Two of these carry the cross shafts of a classroom belt-driven car, one at each side; one shape must serve both.

Datum: middle of the deck's top face, x forward, y outward. The deck is plastic, its edge at y 37.5, with screw pilots for 2.2 mm tapping screws at x 32.5 and 37.5, y 35. Two plain 2 mm steel rods cross the car at x 32.5, at heights 20 and 45. They turn directly in this piece, oiled, at up to about 6,500 rpm. Pupils may move them, so repeat the shaft holes at 5 mm pitch.

Pulleys reach out to y 25. Soft collars on the rods need the space from y 30.6 outward, above the fixing.

A finger can push the upper rod sideways. The deck's edge gives way at roughly 4 N there, and this piece must not be the weaker one. 100,000 a year.

At 100,000 a year this is a strip angle from a progressive die: stainless 304, 0.8 mm thick and 10 mm wide. The leg is 47.5 mm high with its inner face at y 29.6, and the foot runs 7.9 mm out to the deck's edge.

Nine pairs of 2.3 mm holes at 5 mm pitch give the 2 mm rods running clearance and spare positions. One more pair falls in the bend, and another in the foot takes the screws.

The bend is the weakest section, since its two holes leave 5.4 mm of width. At 4 N the stress there is 4 x 44 x 6 / (5.4 x 0.8²) = 306 MPa. Annealed 304 would yield at about 205 MPa, so the strip is half hard, with 760 MPa. Its inside bend radius is 1.2 mm, or 1.5 thicknesses, so it is bent across the grain. The free corners are rounded to 2 mm for children's hands.

The part in build123d (millimetres):

```python
"""Upright. Its origin is at x 35, y 29.6, z 0 from the deck's datum: the middle of the strip, on the leg's inner face."""

import math
from build123d import *

PITCH = 5
CLEAR_D = 2.3  # a rod runs in it and a screw passes
SIDES = (-1, 1)  # each way along x from the strip's middle
DECK_W = 75
EDGE_Y = DECK_W / 2 - PITCH / 2
SHEET_T, BEND_R = 0.8, 1.2  # half hard: an upright springs back from 10 N at the upper shaft
HEEL = BEND_R + SHEET_T
UPRIGHT_Y = EDGE_Y - PITCH - SHEET_T / 2
UPRIGHT_W, UPRIGHT_H, UPRIGHT_R, UPRIGHT_ROWS = 10, 47.5, 2, 9
FOOT_L, FOOT_HOLE = DECK_W / 2 - UPRIGHT_Y, EDGE_Y - UPRIGHT_Y


def both(values):
    return [side * v for side in SIDES for v in values]


def angle_strip(width, foot, height):
    """A bent strip: the foot lies on z = 0 toward +y, the leg's back is y = 0."""
    with BuildPart() as strip:
        with BuildSketch(Plane.YZ) as section:
            Polygon((0, 0), (foot, 0), (foot, SHEET_T), (SHEET_T, SHEET_T), (SHEET_T, height), (0, height), align=None)
            fillet(section.vertices().sort_by_distance((SHEET_T, SHEET_T, 0))[0], BEND_R)
            fillet(section.vertices().sort_by_distance((0, 0, 0))[0], HEEL)
        extrude(amount=width / 2, both=True)
    return strip.part


with BuildPart() as upright:
    add(angle_strip(UPRIGHT_W, FOOT_L, UPRIGHT_H))
    fillet(upright.edges().filter_by(Axis.Y).group_by(Axis.Z)[-1], UPRIGHT_R)
    fillet(upright.edges().filter_by(Axis.Z).group_by(Axis.Y)[-1], UPRIGHT_R)
    with Locations(Plane.XZ):
        with Locations(*[(x, (k + 1) * PITCH) for x in both([PITCH / 2]) for k in range(UPRIGHT_ROWS)]):
            Hole(CLEAR_D / 2)
    with Locations(*[(x, FOOT_HOLE) for x in both([PITCH / 2])]):
        Hole(CLEAR_D / 2)
    for x in both([PITCH / 2]):  # the bend runs through a row of holes, which open outward
        radial = Plane((x, HEEL, HEEL), x_dir=(1, 0, 0), z_dir=(0, -1, -1))
        for reach in (BEND_R / 2, HEEL + SHEET_T):
            with BuildSketch(radial.offset(reach)):
                Ellipse(CLEAR_D / 2, reach * math.tan(CLEAR_D / (BEND_R + HEEL)))
        loft(mode=Mode.SUBTRACT)

result = upright.part
```
